A tool trolley weighing 308 kg full stands on four castors, and this part carries two of them beneath a 1.2 mm sheet-steel deck. Measured from the middle of its length, the castors are centred 172 mm to front and rear; each has a plate 114 mm across the part by 100 mm along it, and four M8 bolts on 84 x 72 mm that can be reached only from below. The castor plates seat 50.8 mm under the deck's underside. The base's front and rear rims hang down to that level, with inner faces 223.8 mm from the middle; on one side their straight run ends 54.5 mm from the castors' centre line, where a 45 degree corner begins. Rocking on two wheels puts 1.5 kN on one castor, up to 34 mm off its centre. We need 6,000 a year.

The deck is too thin to take a castor, so the load should go into the rims. I choose a hat section in 2 mm DC01, laser cut and folded: 110 mm wide, 50.8 mm deep, with 16 mm brims to spot weld under the deck. At 110 mm the outer leg still meets the straight part of the rim with 1.5 of its 2 mm, and the bolts have room inside for welded nuts.

The length of 446.8 mm leaves 0.4 mm at each end, where legs and crown are MIG welded to the rims. The seams under the crown are dressed flush, as the castor plates reach to 1.4 mm from its ends. Over the last 18 mm the brims and the top 4 mm are cut away, to clear the angled corner and the bend between deck and rim.

Up to 85 mm from the weld, 1,500 N gives 128 N·m. Even without its brims the section has a modulus of about 2,400 mm³, so the stress is about 53 MPa, well below DC01's yield. The eight 9 mm holes leave room for the coat.

CAD program (FreeCAD, mm):

```python
"""Base channel."""

import FreeCAD as App
import Part
from FreeCAD import Vector

FRAME = 1.2
HEAVY = 2
M8_HOLE = 9
HALF_D = 225
BASE_Z = 155
DECK_Z = 207
CHANNEL_W = 110
CHANNEL_BRIM = 16
SEAM_GAP = 0.4
CHANNEL_L = 2 * (HALF_D - FRAME - SEAM_GAP)
MAIN_CENTRES = (84, 72)  # standard 4 x 4.5 inch plate of 2 inch wide castors
CASTOR_Y = 172


def line(start, end):
    return Part.LineSegment(start, end).toShape()


def bend(start, centre, end):
    radius = start.distanceToPoint(centre)
    middle = centre + (start + end - centre * 2).normalize() * radius
    return Part.Arc(start, middle, end).toShape()


def hat(t, half, depth, brim):
    """Hangs under its two brims."""
    points = [
        Vector(x, 0, z)
        for x, z in (
            (0, -depth),
            (half - 2 * t, -depth),
            (half, -depth + 2 * t),
            (half, -2 * t),
            (half + t, -t),
            (half + brim, -t),
            (half + brim, 0),
            (half + t, 0),
            (half - t, -2 * t),
            (half - t, -depth + 2 * t),
            (half - 2 * t, -depth + t),
            (0, -depth + t),
        )
    ]
    low = Vector(half - 2 * t, 0, -depth + 2 * t)
    high = Vector(half + t, 0, -2 * t)
    bends = {1: low, 3: high, 7: high, 9: low}
    edges = []
    for i in range(len(points) - 1):
        if i in bends:
            edges.append(bend(points[i], bends[i], points[i + 1]))
        else:
            edges.append(line(points[i], points[i + 1]))
    side = Part.Wire(edges)
    return Part.Face(Part.Wire([side, side.mirror(Vector(0, 0, 0), Vector(1, 0, 0))]))


def deck_channel(length):
    """Its brims are spot welded under the deck, and stop short of its ends."""
    depth = DECK_Z - FRAME - BASE_Z
    section = hat(HEAVY, CHANNEL_W / 2, depth, CHANNEL_BRIM)
    section.translate(Vector(0, -length / 2, depth))
    channel = section.extrude(Vector(0, length, 0))
    cut_l = 2 * (CHANNEL_BRIM + HEAVY)
    ends = [
        Part.makeBox(
            2 * CHANNEL_W,
            cut_l,
            4 * HEAVY,
            Vector(-CHANNEL_W, y - cut_l / 2, depth - 2 * HEAVY),
        )
        for y in (-length / 2, length / 2)
    ]
    return channel.cut(ends)


bolts = [
    (x * MAIN_CENTRES[0] / 2, end * CASTOR_Y + y * MAIN_CENTRES[1] / 2)
    for end in (-1, 1)
    for x in (-1, 1)
    for y in (-1, 1)
]

holes = [Part.makeCylinder(M8_HOLE / 2, 4 * HEAVY, Vector(x, y, -HEAVY)) for x, y in bolts]

result = deck_channel(CHANNEL_L).cut(holes).removeSplitter()
Part.show(result)
```
